Design the body of a survey drone's detachable right wing: light, and cheap to replace after a knock. Sizes in mm: x outward from the aircraft's centreline, y aft from the leading edge, z up.

- Root at x 109, bonded to a rib: chord 300, height 35, flat underside at z 109. The rib's latch pad reaches in to x 131 at y 75 to 101, z 134 to 142.
- Tip, with 0.4 edge tape: x 1080 at most.
- Bonded carbon tubes at z 121: Ø20 at y 39 to x 480; Ø20 at y 184 to x 445; Ø18 at y 39 to x 760. Rings Ø24, 16 wide, surround the Ø20 tubes at x 428. The boom's bracket, which they belong to, takes up x 410 to 446 between and just behind the tubes, up to z 128.
- Aileron from x 540 to 883, with a gap of 2 at each end, hinge line y 221, z 110.6, hinges at x 565, 715, 858. Servo 28 × 13 × 26 at x 600 to 626, its arm at x 634.
- Cables: 42 wide about y 135, to x 460. The rib's plug seat, 57 wide about y 135 and from z 114 to 130, reaches in to x 115.5. The servo's lead has an 8 × 3 plug at y 150, x 573 to 592.
- Lift: up to 140 N, with the tubes taking the bending.
- 300 a year.

The tubes carry the bending out to x 760, so the body mostly has to hold its shape and pass the air load into them. Steam-moulded bead foam does that at low mass, and a new body costs one shot from the mould; the bonded tubes, rib and panel must be cut free for it or renewed too.

The root's flat underside runs on along most of the span. Tube grooves, cable way, servo pocket and hinge seats can then all open downward, the pockets with 1.5° of draft, and one flat panel can close the grooves and the cable way. A 2 mm deep rebate takes that panel.

To save mass the wing is cored from below to a 3.5 mm upper skin. Nine ribs, about 3 mm thick at the panel and with their draft nearly 5 mm at the skin, keep its curve, and webs just over 7 mm thick join the skin to the tubes. The foam stays solid round the latch pad, the servo and its plug.

The chord holds 300 mm to about x 600 and then narrows to 88 mm at the tip. The trailing edge is 3 mm thick. The foam ends at x 1079.6, which leaves the tape its 0.4 mm.

The part in CadQuery (millimetres):

```python
"""Right wing. It is drawn with x outward, as in the brief, and mirrored at the end, so that the finished solid lies at negative x."""

import math
import cadquery as cq

GLUE = 0.1  # bond line
DRAFT = 1.5  # of pockets in foam
MAIN_Y, REAR_Y = 39, 184  # axes of the carbon tubes
WING_Z, CHORD, THICK, EDGE = 109, 300, 35, 3  # flat underside; EDGE: the trailing edges' thickness
ROOT_X = 109
TIP_X = 1080
TAPE = 0.4
WING = [(ROOT_X, 0, CHORD, WING_Z, THICK), (600, 0, CHORD, WING_Z, THICK), (680, 1, 298, WING_Z, THICK), (750, 4, 291, WING_Z, 34), (830, 11, 279, WING_Z, 32), (900, 21, 268, WING_Z, 29),
        (975, 38, 256, WING_Z, 27), (1020, 59, 248, 113, 21), (1055, 89, 242, 117, 15), (1073, 120, 239, 119, 11), (TIP_X - TAPE, 150, 238, 120, 8)]
UPPER = [(0, 0.3), (0.0125, 0.466), (0.05, 0.675), (0.1, 0.82), (0.2, 0.97), (0.3, 1), (0.45, 0.95), (0.6, 0.81), (0.8, 0.49)]
LOWER_FLAT = 0.06
SPAR_Z, SPARS, SLEEVE_D, JOINER_D = 121, (MAIN_Y, REAR_Y), 20, 18
SLEEVE_ENDS = (480, 445)
OUTER_SPAR_X = (420, 760)
PANEL_T = 2
WING_WALL = 3.5
WING_RIB = 3
SPAR_WEB = 6
PANEL = [(ROOT_X, 12), (715, 14), (830, 22), (900, 32), (966, 46), (966, 216), (528, 216), (528, 276), (ROOT_X, 276)]  # closes the underside
WING_ROOM = [(113, 15), (715, 17), (830, 25), (900, 35), (962, 48), (962, 213), (524, 213), (524, 272), (113, 272)]
WING_RIBS = (210, 305, 405, 451, 535, 642, 720, 800, 880)
WING_BLOCKS = [(ROOT_X, 135, 71, 105), (595, 642, 131, 183), (568, 600, 141, 159)]  # left solid for the toggle's pad, the servo and its plug
CONNECTOR_Y = 135
CONNECTOR_FLANGE = (53, 12.5, 0.8)
CONNECTOR_BOSS_X = 115.5
CHANNEL_HALF, CHANNEL_TOP, CHANNEL_END = 21, 132, 460  # cable way
SENSOR_LEAD_Y = 125
SERVO_LEAD_Y = 150
LEAD_Z = 115
SERVO_PLUG = (8, 3)
TOGGLE_Y = 88
TOGGLE_Z = 142
TOGGLE_PAD = (22, 26, 8)
SEAT_WALL = 1.5
SENSOR_X = 921
AILERON_Y = 221
AILERON_Z = WING_Z + 1.6
AILERON_X = (538, 885)
AILERON_HINGES = (565, 715, 858)
HINGE_GAP = 1.8
LEAF = (16, 14)
LEAF_T = 0.8
AILERON_HORN = 634
ARM = 16
ROD = 62
AILERON_LEVER = 30  # the aileron's horn; nearly twice as long as the servo's arm, it about halves the servo's load
SERVO_17 = (28, 13, 26)
SERVO_FACE, SERVO_END = 8, 6.5  # from the arm to the case; from the output to the case's nearer end
AILERON_SLOT = 34
BOOM_X = 428
PYLON_HALF = 8
PYLON_WALL = 2


def level(z):
    return cq.Workplane("XY", origin=(0, 0, z))


def pocket(z, u0, u1, v0, v1, depth):
    """A drafted pocket that has the given size at its floor, depth above the plane at z."""
    grow = abs(depth) * math.tan(math.radians(DRAFT))
    long, wide = abs(u1 - u0), abs(v1 - v0)
    return (
        cq.Workplane("XY", origin=((u0 + u1) / 2, (v0 + v1) / 2, z))
        .rect(long + 2 * grow, wide + 2 * grow)
        .workplane(offset=depth)
        .rect(long, wide)
        .loft(ruled=True)
    )


def between(rows, count):
    """Rows at even steps, on curves that pass through the given ones and never overshoot them."""
    steps = [math.hypot(b[0] - a[0], max(abs(v - u) for u, v in zip(a[1:5], b[1:5]))) for a, b in zip(rows, rows[1:])]
    rates = [[(v - u) / h for u, v in zip(a, b)] for a, b, h in zip(rows, rows[1:], steps)]
    slopes = [rates[0], *([2 * p * q / (p + q) if p * q > 0 else 0 for p, q in zip(a, b)] for a, b in zip(rates, rates[1:])), rates[-1]]
    out = []
    for i in range(count):
        s, k = i * sum(steps) / (count - 1), 0
        while k < len(steps) - 1 and s > steps[k]:
            s, k = s - steps[k], k + 1
        t, h = s / steps[k], steps[k]
        out.append([(1 + 2 * t) * (1 - t) ** 2 * a + t * (1 - t) ** 2 * h * p + t * t * (3 - 2 * t) * b + t * t * (t - 1) * h * q
                    for a, b, p, q in zip(rows[k], rows[k + 1], slopes[k], slopes[k + 1])])
    return out


def aerofoil(x, front, back, low, thick):
    """The wing's section at x."""
    chord = back - front
    top = [cq.Vector(x, front + chord * u, low + thick * w) for u, w in UPPER] + [cq.Vector(x, back, low + EDGE)]
    ways = [cq.Vector(0, 0.03 * thick, 1.4 * thick), cq.Vector(0, 2 * chord, 2.3 * (top[-1].z - top[-2].z) / 0.2)]
    tail = cq.Vector(x, back, low)
    flat = cq.Vector(x, front + chord * LOWER_FLAT, low)
    return cq.Wire.assembleEdges([
        cq.Edge.makeSpline(top, tangents=ways, parameters=[math.sqrt(u) for u, _ in UPPER] + [1], scale=False),
        cq.Edge.makeLine(top[-1], tail),
        cq.Edge.makeLine(tail, flat),
        cq.Edge.makeBezier([flat, cq.Vector(x, front + chord * LOWER_FLAT / 2, low), cq.Vector(x, front + 0.1, low + 0.08 * thick), top[0]]),
    ])


def wing_skin():
    return cq.Workplane(obj=cq.Solid.makeLoft([aerofoil(*row) for row in between(WING, 44)]))


def servo_pocket(servo, skin_z, axis_y, horn_x, way, swing=0):
    """Opens toward -z in a flat skin; the case lies along way from the arm, between walls, and its ears and arm have a wider room."""
    (long, wide, high), under, back = servo, skin_z - 1, axis_y + SERVO_END
    seat = pocket(under, horn_x, horn_x + way * (SERVO_FACE + high + GLUE), back - long - GLUE, back + GLUE, wide + 1)
    return seat.union(pocket(under, horn_x - way * 4, horn_x + way * (SERVO_FACE + 5.5), back - long - 5, max(back + 5, axis_y + swing / 2), wide + 1))


def leaf_pocket(x, y, z):
    """Takes both leaves of a hinge whose pin lies at x, y, z, and opens toward -z."""
    return pocket(z - 12, x - LEAF[0] / 2 - GLUE, x + LEAF[0] / 2 + GLUE, y - LEAF[1] - GLUE, y + LEAF[1] + GLUE, 12 + LEAF_T / 2)


def spar_groove(y, d, x0, x1):
    """Takes a tube that lies along x at z = SPAR_Z, and opens toward -z."""
    r, depth = d / 2 + GLUE, SPAR_Z - WING_Z + 1
    return (
        cq.Workplane("YZ", origin=(x0, y, SPAR_Z))
        .moveTo(-r, -depth)
        .lineTo(r, -depth)
        .lineTo(r, 0)
        .threePointArc((0, r), (-r, 0))
        .close()
        .extrude(x1 - x0)
    )


def servo_offset(height, lever):
    """From a hinge line forward to its servo's output, which lies so much higher."""
    return math.sqrt(ROD ** 2 - (height + lever - ARM) ** 2)


AILERON_SERVO_Z = WING_Z + SERVO_17[1] / 2 - AILERON_Z
AILERON_SERVO_Y = AILERON_Y - servo_offset(AILERON_SERVO_Z, AILERON_LEVER)


def wing_outside(skin):
    long, wide, deep = TOGGLE_PAD
    return (
        skin
        .cut(pocket(150, *AILERON_X, AILERON_Y - HINGE_GAP, CHORD + 10, WING_Z - 151))
        .cut(pocket(150, ROOT_X - 2, ROOT_X + long + GLUE, TOGGLE_Y - wide / 2 - GLUE, TOGGLE_Y + wide / 2 + GLUE, TOGGLE_Z - deep - 150))
    )


def bays(skin, low, high, room, solids):
    """One room under the skin of a surface whose flat side lies at z = low, less the ribs, webs and blocks that hang in it."""
    hollow = level(low - 1).polyline(room).close().extrude(high, taper=DRAFT)
    for solid in solids:
        hollow = hollow.cut(pocket(low + high, *solid, -high - 2))
    return hollow.intersect(skin.translate((0, 0, -WING_WALL)))


def rebate(panel, low, open_x=None):
    """The seat of a panel, which runs out at open_x."""
    return level(low - 1).polyline([(x - 2 * (x == open_x), y) for x, y in panel]).close().extrude(PANEL_T + 1)


def web(y, x0, x1, thick=SPAR_WEB):
    """Between a spar and the skin."""
    return x0, x1, y - thick / 2, y + thick / 2


def wing_bays(skin):
    ribs = [(x - WING_RIB / 2, x + WING_RIB / 2, 0, CHORD) for x in WING_RIBS]
    hinges = [(x - LEAF[0] / 2 - WING_RIB, x + LEAF[0] / 2 + WING_RIB, AILERON_Y - LEAF[1] - WING_RIB, CHORD) for x in AILERON_HINGES]
    return bays(skin, WING_Z, THICK, WING_ROOM, [*ribs, *hinges, web(MAIN_Y, ROOT_X, OUTER_SPAR_X[1]), web(REAR_Y, ROOT_X, SLEEVE_ENDS[1]), *WING_BLOCKS])


def wing_cores(skin):
    """All that is moulded into the underside."""
    under, half, groove = WING_Z - 1, CONNECTOR_FLANGE[0] / 2 + SEAT_WALL + 1, LEAD_Z + SERVO_PLUG[1] / 2 - WING_Z + 1
    cores = [wing_bays(skin), rebate(PANEL, WING_Z, ROOT_X),
             pocket(under, ROOT_X - 2, CHANNEL_END, CONNECTOR_Y - CHANNEL_HALF, CONNECTOR_Y + CHANNEL_HALF, CHANNEL_TOP - WING_Z + 1),
             pocket(under, ROOT_X - 2, CONNECTOR_BOSS_X + 1, CONNECTOR_Y - half, CONNECTOR_Y + half, CHANNEL_TOP - WING_Z),
             pocket(under, CHANNEL_END, SENSOR_X, SENSOR_LEAD_Y - 2, SENSOR_LEAD_Y + 2, groove),
             pocket(under, CHANNEL_END, AILERON_HORN - SERVO_FACE, SERVO_LEAD_Y - SERVO_PLUG[0] / 2 - 1, SERVO_LEAD_Y + SERVO_PLUG[0] / 2 + 1, groove + GLUE),
             servo_pocket(SERVO_17, WING_Z, AILERON_SERVO_Y, AILERON_HORN, -1, AILERON_SLOT), *(leaf_pocket(x, AILERON_Y, AILERON_Z) for x in AILERON_HINGES)]
    seats = [(MAIN_Y, JOINER_D, SLEEVE_ENDS[0], OUTER_SPAR_X[1] + 1)]
    for y, end in zip(SPARS, SLEEVE_ENDS):
        seats += [(y, SLEEVE_D, ROOT_X - 2, end + 1), (y, SLEEVE_D + 2 * PYLON_WALL, BOOM_X - PYLON_HALF - GLUE, BOOM_X + PYLON_HALF + GLUE)]
    return cores + [spar_groove(*seat) for seat in seats]


skin = wing_skin()
panel = wing_outside(skin)
for core in wing_cores(skin):
    panel = panel.cut(core)

result = panel.mirror("YZ")
```
